The base hangs a six-axis robot arm under a portal, carries its first joint and lets the cable harness in. From the middle of the mounting face, z pointing to the arm, it meets: M16 threads on a 335 mm square and 12 mm dowels at (130, −170) and (−130, 170); at z = 161 a 184 mm reducer carrier with nine M12 threads on 150 mm, an 8 mm dowel at x = 75 and a 70 x 3 O-ring on its face; a 48 mm cable tube ending at z = 148; at z = 145, from the foot's side, the tube's 42 mm bush, an earth lug with an M6 screw at x = −50 and an M6 plug at x = 31 that vents the joint's grease room; a mastering gauge's 4 mm pin at y = 127, z = 150; a 132 x 106 mm connector plate at x = −170, z = 101, with M5 screws on 116 x 84; and a 90 x 25 mm stop block at x = −156, z = 155, with M8 screws at y = ±32. Beyond z = 169 the arm turns; the joint puts 890 N m on the base at rest and 2,900 in an emergency stop, the stop block 7.7 kN, and 50 are needed a year.

A wide foot, a narrower round seat and a side opening for plugs make one hollow shape, which suits a casting. Fifty a year pay for a sand pattern. Cast iron is stiff, damps vibration and costs little, and weight hardly matters on the part that does not move.

A cone with walls about 11 mm thick leads the moment from the carrier to a foot 400 mm square and 25 mm thick. The deck under the carrier is 16 mm thick. In an emergency stop the worst M12 screw takes 4×2,900/(9×0.15) = 8.6 kN.

The harness needs room to turn, so the cone is hollow and open at the foot, and a box at its back has a 102 x 88 mm window behind the connector plate. The stop block sits in a pocket on that box, so the pocket's wall takes the push and the M8 screws only keep the block from tipping.

One foot dowel enters a reamed hole and the other a slot, so the scatter of their distance cannot jam them. The carrier's dowel also gets a slot, because the 184 mm seat already centres it.

The model, in build123d:

```python
"""Base."""

import math
from dataclasses import dataclass, replace
from functools import cache
from build123d import *

DRAFT, STOCK = 1.5, 3  # castings: degrees, and machining stock
LEAD = 0.5  # lead-in chamfer of seats and spigots
FACE_RING, FACE_RING_GAP = 70, 2.4  # O-ring 70 x 3 between two faces, squeezed by a fifth
SLOT_FIT, SLOT_TRAVEL = 0.02, 1.5  # a dowel's slot is so much wider and longer than the dowel
ZERO_D = 4  # holes for the mastering gauge
STOP_L = 90
STOP_W = 25
STOP_SCREW_X = 32
STOP_POCKET = (STOP_L + 0.4, STOP_W + 14)
FOOT_W, FOOT_T, FOOT_BOLTS = 400, 25, 335
BASE_H, DECK_Z = 165, 145
PORT_X, PORT_Z = -170, 101  # middle of the connector face
PORT_WINDOW, PORT_WINDOW_DROP = (102, 88, 8), 4  # width, height, corner radius; and its middle, from that face's
PITCH = {2: 0.4, 3: 0.5, 4: 0.7, 5: 0.8, 6: 1, 8: 1.25, 10: 1.5, 12: 1.75, 16: 2, 20: 2.5}
CLEARANCE = {2: 2.4, 3: 3.4, 4: 4.5, 5: 5.5, 6: 6.6, 8: 9, 10: 11, 12: 13.5, 16: 18, 20: 22}
DOWEL_L = {3: 8, 4: 12, 5: 16, 8: 16}  # ISO 2338


@dataclass(frozen=True)
class Reducer:
    """A bought reducer with its output bearing. z = 0 is the back of its flange, and the output looks to +z."""

    name: str
    ratio: float
    flange: tuple  # diameter, thickness
    spigot: tuple  # diameter, length behind the flange, height of the nose
    bolts: tuple  # circle, count, thread
    output: tuple  # diameter, height, neck's diameter
    output_bolts: tuple  # circle, count, thread, depth
    drive: tuple  # the input's diameter, and its length behind the flange
    hollow: float
    grams: tuple  # case, output, input
    dowel: int  # on the output's bolt circle, at +x
    cord: int = 0  # of the O-ring on its spigot


J1_GEAR = Reducer("hollow cycloidal reducer, size 100C, 36.75:1, 980 Nm, tilting moment 2450 Nm and 4900 momentary", 36.75, (250, 22), (210, 26, 38), (233, 14, 10), (184, 50, 184), (150, 9, 12, 19), (76, 42), 52, (8400, 9700, 1400), 8, 3)
WAY = {"+X": Vector(1, 0, 0), "-X": Vector(-1, 0, 0), "+Y": Vector(0, 1, 0), "-Y": Vector(0, -1, 0), "+Z": Vector(0, 0, 1), "-Z": Vector(0, 0, -1)}


def facing(way, at=(0, 0, 0)):
    """The plane through a point that looks along one of the six ways. Its x is X, or Y on a face that looks along X."""
    return Plane(at, x_dir=(0, 1, 0) if "X" in way else (1, 0, 0), z_dir=WAY[way])


def polar(r, degrees):
    return r * math.cos(math.radians(degrees)), r * math.sin(math.radians(degrees))


def circle_of(d, count, start=None):
    """A bolt circle; it straddles the x axis unless a start angle is given."""
    return [polar(d / 2, (180 / count if start is None else start) + 360 * k / count) for k in range(count)]


def corners_of(w, h):
    return [(w / 2, h / 2), (-w / 2, h / 2), (-w / 2, -h / 2), (w / 2, -h / 2)]


def outline(points, plane=Plane.XY):
    """A sketch through points (x, y), or (x, y, radius) where the corner is rounded."""
    flat = [p[:2] for p in points]
    clockwise = sum(a[0] * b[1] - a[1] * b[0] for a, b in zip(flat, flat[1:] + flat[:1])) < 0
    with BuildSketch(plane) as sketch:
        Polygon(*(flat[::-1] if clockwise else flat), align=None)
        for x, y, radius in (p for p in points if len(p) == 3):
            fillet(sketch.vertices().sort_by_distance((x, y, 0))[0], radius)
    return sketch.sketch


def oblong(w, h, r, plane=Plane.XY):
    with BuildSketch(plane) as sketch:
        RectangleRounded(w, h, r)
    return sketch.sketch


def turned(profile, plane=Plane.XY):
    """The solid of a profile (radius, height) about a plane's normal."""
    profile = [p for p, before in zip(profile, profile[-1:] + profile) if p[:2] != before[:2]]
    return Solid.revolve(outline(profile, Plane.XZ).face(), 360, Axis.Z).moved(plane.location)


def drafted(sketch, ahead, behind=0, draft=DRAFT):
    """A sketch on a parting plane, drawn out to one or both sides with draft."""
    with BuildPart() as solid:
        extrude(sketch, ahead, taper=draft)
        if behind:
            extrude(-sketch.face(), behind, taper=draft)
    return solid.part


@dataclass
class Seat:
    """A bore with a flat floor and a lead-in, from its mouth inward. cored: the hole that is there before. angle: the lead-in's, to the axis."""

    way: str
    at: tuple
    d: float
    depth: float
    cored: float = 0
    lead: float = LEAD
    angle: float = 45

    def cutters(self):
        r, ramp = self.d / 2, self.lead / math.tan(math.radians(self.angle))
        return [turned([(0, 0), (0, -self.depth), (r, -self.depth), (r, -ramp), (r + self.lead, 0)], facing(self.way, self.at))]


@dataclass
class Spot:
    """A round machined face: all that stands over it, up to a height, is taken off."""

    way: str
    at: tuple
    d: float
    height: float
    cored: float = 0

    def cutters(self):
        return [Solid.make_cylinder(self.d / 2, self.height, facing(self.way, self.at))]


@dataclass
class Flat:
    """An oblong machined face, pocket or window, from its floor outward. Without a corner radius it is open all round."""

    way: str
    at: tuple
    w: float
    h: float
    height: float
    r: float = 0

    def cutters(self):
        return [Solid.extrude(oblong(self.w, self.h, self.r or 1, facing(self.way, self.at)).face(), WAY[self.way] * self.height)]


@dataclass
class Holes:
    """A pattern of holes in a face: "drill", "ream", "tap" (blind), "tap through", "counterbore" or "sink" (a blind drilling).
    countersink: the mouth of a drilled hole. run_out: how much deeper than the reamer the drill goes."""

    way: str
    at: tuple
    points: list
    d: float
    depth: float
    kind: str = "drill"
    countersink: float = 0
    run_out: float = 1

    def mouths(self):
        return [facing(self.way, self.at).from_local_coords(p) for p in self.points]

    def drilled(self):
        """The drill's diameter, and the depth to which it cuts in full."""
        if self.kind.startswith("tap"):
            return round(self.d - PITCH[self.d] + 0.01, 1), self.depth + 2 * PITCH[self.d] * (self.kind == "tap")
        return (self.d - 0.2, self.depth + self.run_out) if self.kind == "ream" else (self.d, self.depth)

    def cutters(self):
        d, depth = self.drilled()
        point = d / 2 * math.tan(math.radians({"tap": 20, "ream": 20, "sink": 31}.get(self.kind, 0)))
        mouth = (self.countersink or self.d) / 2
        hole = turned([(0, 0), (0, -depth - point), (d / 2, -depth), (d / 2, -self.depth), (self.d / 2, -self.depth), (self.d / 2, 0)] if point else [(0, 0), (0, -depth), (self.d / 2, -depth), (self.d / 2, self.d / 2 - mouth), (mouth, 0)])
        return [hole.moved(facing(self.way, p).location) for p in self.mouths()]

    def threads(self):
        return [{"male": False, "d": self.d, "pitch": PITCH[self.d], "from": list(p), "to": list(p - WAY[self.way] * self.depth)} for p in self.mouths()]


@dataclass
class Slot:
    """A dowel's slot, from its mouth inward. It points at the spigot or the other dowel that centres the piece,
    so it clocks the piece and takes up the scatter of their distance"""

    way: str
    at: tuple
    toward: tuple
    d: float
    depth: float

    def along(self):
        return (Vector(self.toward) - Vector(self.at)).normalized()

    def cutters(self):
        with BuildSketch(Plane(self.at, x_dir=self.along(), z_dir=WAY[self.way])) as mouth:
            SlotCenterToCenter(SLOT_TRAVEL, self.d + SLOT_FIT)
        return [Solid.extrude(mouth.sketch.face(), WAY[self.way] * -self.depth)]


def machine(features):
    """Cuts a table of features out of the part that is being built."""
    for feature in features.values():
        add(feature.cutters(), mode=Mode.SUBTRACT)


def output_holes(gear, way, at, depth):
    """Clearance holes over a reducer's output."""
    return Holes(way, at, circle_of(*gear.output_bolts[:2]), CLEARANCE[gear.output_bolts[2]], depth)


def dowel_holes(way, at, points, d, through=0):
    """Reamed holes for half a dowel each, or through a plate of the thickness given"""
    return Holes(way, at, points, d, (through or DOWEL_L[d] / 2) + 0.5, "ream")


def hole_and_slot(name, pair, blind=False):
    """What slips over a pair of dowels: a reamed hole for the first, a slot for the second. blind: in a plate, the slot ends just under its dowel."""
    hole, slot = pair.mouths()
    depth = DOWEL_L[pair.d] / 2 + 0.5 if blind else pair.depth
    return {f"{name} dowel": replace(pair, points=pair.points[:1]), f"{name} dowel slot": Slot(pair.way, slot, hole, pair.d, depth)}


def radial_slot(hole):
    """What slips over the one dowel beside a spigot."""
    return Slot(hole.way, hole.mouths()[0], hole.at, hole.d, hole.depth)


def output_dowel(gear, way, at, through=0):
    """The hole that clocks a link to its reducer."""
    return dowel_holes(way, at, [(gear.output_bolts[0] / 2, 0)], gear.dowel, through)


def zero_hole(way, at, depth=7):
    """Each joint has one on either side; at zero the two lie parallel and take the pins of the mastering gauge."""
    return Holes(way, at, [(0, 0)], ZERO_D, depth, "ream", run_out=0)


J1_STOP_R = 156
J1_STOP_AT = (-J1_STOP_R, 0, 155)
BASE_DOWELS = Holes("-Z", (0, 0, 0), [(130, 170), (-130, -170)], 12, 15, "ream")
BASE_CUTS = {
    "fixture holes": Holes("-Z", (0, 0, -STOCK), corners_of(364, 220), 6.6, FOOT_T + STOCK),
    "fixture heads": Holes("-Z", (0, 0, -STOCK), corners_of(364, 220), 14, 10, "sink"),
    "underside": Flat("-Z", (0, 0, 0), FOOT_W + 10, FOOT_W + 10, STOCK + 1),
    "bolt face": Spot("-Z", (0, 0, DECK_Z), J1_GEAR.output_bolts[0] + 26, STOCK),
    "earth screw": Holes("-Z", (0, 0, DECK_Z), [(-50, 0)], 6, 11, "tap"),
    "J1 vent": Holes("-Z", (0, 0, DECK_Z), [(31, 0)], 6, 14, "tap through"),  # at the top of the grease room as the arm hangs
    "foot bolts": Holes("-Z", (0, 0, 0), corners_of(FOOT_BOLTS, FOOT_BOLTS), 18, FOOT_T),
    **hole_and_slot("foot", BASE_DOWELS),
    "top": Spot("+Z", (0, 0, BASE_H), 260, STOCK + 1),
    "carrier seat": Seat("+Z", (0, 0, BASE_H), J1_GEAR.output[0], 4),
    "carrier bolts": output_holes(J1_GEAR, "+Z", (0, 0, BASE_H - 4), BASE_H - 4 - DECK_Z),
    "carrier dowel slot": radial_slot(output_dowel(J1_GEAR, "+Z", (0, 0, BASE_H - 4))),
    "O-ring seat": Seat("+Z", (0, 0, BASE_H - 4), FACE_RING + 7, FACE_RING_GAP),
    "tube seat": Seat("+Z", (0, 0, BASE_H - 4 - FACE_RING_GAP), 48, 13 - FACE_RING_GAP),
    "cable way": Seat("+Z", (0, 0, BASE_H - 17), 42, 4, lead=0),
    **{f"washer face {k}": Spot("+Z", (x, y, FOOT_T - 2), 38, STOCK) for k, (x, y) in enumerate(corners_of(FOOT_BOLTS, FOOT_BOLTS), 1)},
    "stop pocket": Flat("+Z", J1_STOP_AT, *STOP_POCKET[::-1], 10, 7),
    "stop screws": Holes("+Z", J1_STOP_AT, [(0, STOP_SCREW_X), (0, -STOP_SCREW_X)], 8, 15, "tap through"),
    "connector face": Flat("+Z", (PORT_X - 11.5, 0, PORT_Z - 55), 23, 170, 119, 11),
    "plate screws": Holes("-X", (PORT_X, 0, PORT_Z), corners_of(116, 84), 5, 10, "tap"),
    "J1 zero": zero_hole("+Y", (0, 127, 150), 9),
}


@cache
def base_skin():
    """A cone on a square foot, with the connector box at its back."""
    with BuildPart() as base:
        add(drafted(oblong(FOOT_W, FOOT_W, 32, Plane.XY.offset(-STOCK)), FOOT_T + STOCK))
        fillet(base.edges().group_by(Axis.Z)[-1], 4)
        add(turned([(0, 20), (176, 20), (176, FOOT_T - 1), (158, FOOT_T + 1, 8), (121, BASE_H + STOCK, 18), (0, BASE_H + STOCK)]))
        with BuildPart():
            box = add(drafted(oblong(120, 144, 8, Plane((PORT_X + 54, 0, 20))), 144))
            fillet(box.edges().group_by(Axis.Z)[-1], 4)
    return base.part


@cache
def base_cores():
    """The hollow under the deck and the connector window, with their prints."""
    with BuildPart() as room:
        add(turned([(0, -40), (148, -40), (153, -STOCK), (116, DECK_Z - 2, 12), (0, DECK_Z - 2)]))
        add(drafted(oblong(100, 108, 14, Plane((PORT_X + 58, 0, -STOCK))), DECK_Z + 0.5, 30))
        extrude(oblong(*PORT_WINDOW, facing("-X", (PORT_X + 20, 0, PORT_Z - PORT_WINDOW_DROP))), 40)
        with BuildPart():
            add(drafted(oblong(62, 116, 6, Plane((PORT_X - 30, 0, -STOCK))), DECK_Z + 6, 20))
            add(base_skin(), mode=Mode.SUBTRACT)
    return [room.part]


def point(frame, at=(0, 0, 0)):
    return [round(v, 4) for v in (frame * Pos(*at)).position]


with BuildPart() as base:
    add(base_skin())
    add(base_cores(), mode=Mode.SUBTRACT)
    machine(BASE_CUTS)

result = base.part
```
